Design the pulley by which a 5.5 kW, 960 rpm motor drives a press flywheel of 700 mm pitch diameter at about 180 rpm. The motor shaft is 38 mm in diameter and 80 mm long from its shoulder, with a key 10 mm wide that stands 3 mm proud from 5 to 75 mm, and an M12 thread in its end for a screw and washer; from the same shoulder, the three ribs of a banded section B belt run at 16, 35 and 54 mm, each with flanks at 40 degrees when straight and reaching 6.8 mm below the pitch line. Peak torque is 110 N m, the drive runs all shift behind a guard, and 100 are made a year.

The speeds ask for 700 x 180 / 960 = 131 mm; I take a pitch diameter of 132 mm, which gives 181 rpm.

A belt rib bulges underneath when it bends round so small a wheel, and its flanks close up, so the grooves have 34 degrees instead of the belt's 40. They go 10.8 mm below the pitch line. That leaves 4 mm under the ribs, which wedge on the flanks and never touch the bottom.

The pulley is 81 mm long on an 80 mm shaft, so the end washer clamps the pulley and not the shaft. The keyway runs right through and is broached. At peak torque the key presses with 110 N m / 19 mm / (3 x 70 mm²) = 28 MPa.

Cast iron suits this pressure and a rim speed of only 7 m/s. Continuous-cast bar needs no pattern for 100 a year, and bore and grooves are turned in one chucking so that they run true. Then it is balanced.

CAD program (OpenSCAD, mm):

```openscad
// Motor pulley.

$fn = 180;
eps = 0.01;

PULLEY_PD = 132;
BELT_Y = [451, 470, 489];
BELT_W = 14;
BELT_OVER = 4.2;
GROOVE_ANGLE = 34;
GROOVE_DEPTH = 15;
MOTOR_SHOULDER_Y = 435;
MOTOR_SHAFT = [38, 80];
PULLEY_L = 81;
COUNTER_KEY = [10, 8, 5, 32];

RIM_D = PULLEY_PD + 2 * BELT_OVER;
RIM_L = 70;
HUB_D = 70;
CHAMFER = 1;


// Half the width of a belt groove at a height over the pitch line.
function belt_flank(rise) = BELT_W / 2 + rise * tan(GROOVE_ANGLE / 2);


// The half section of the rim, hub and bore, as (radius, z).
module blank_profile() {
    bore = MOTOR_SHAFT[0] / 2;
    rim = RIM_D / 2;
    hub = HUB_D / 2;
    c = CHAMFER;
    polygon([
        [bore + c, 0], [rim - c, 0], [rim, c],
        [rim, RIM_L - c], [rim - c, RIM_L], [hub, RIM_L],
        [hub, PULLEY_L - c], [hub - c, PULLEY_L],
        [bore + c, PULLEY_L], [bore, PULLEY_L - c], [bore, c]
    ]);
}


module belt_groove_profile() {
    top = BELT_OVER + eps;
    foot = BELT_OVER - GROOVE_DEPTH;
    translate([PULLEY_PD / 2, 0])
        polygon([
            [foot, -belt_flank(foot)], [top, -belt_flank(top)],
            [top, belt_flank(top)], [foot, belt_flank(foot)]
        ]);
}


module keyway(shaft_d, key, start, end) {
    w = key[0];
    h = key[1];
    depth = key[2];
    translate([0, -w / 2, start - eps])
        cube([shaft_d / 2 + h - depth + 0.3, w, end - start + 2 * eps]);
}


difference() {
    rotate_extrude()
        difference() {
            blank_profile();
            for (y = BELT_Y)
                translate([0, y - MOTOR_SHOULDER_Y])
                    belt_groove_profile();
        }
    keyway(MOTOR_SHAFT[0], COUNTER_KEY, 0, PULLEY_L);  // keyed hub 38
}
```
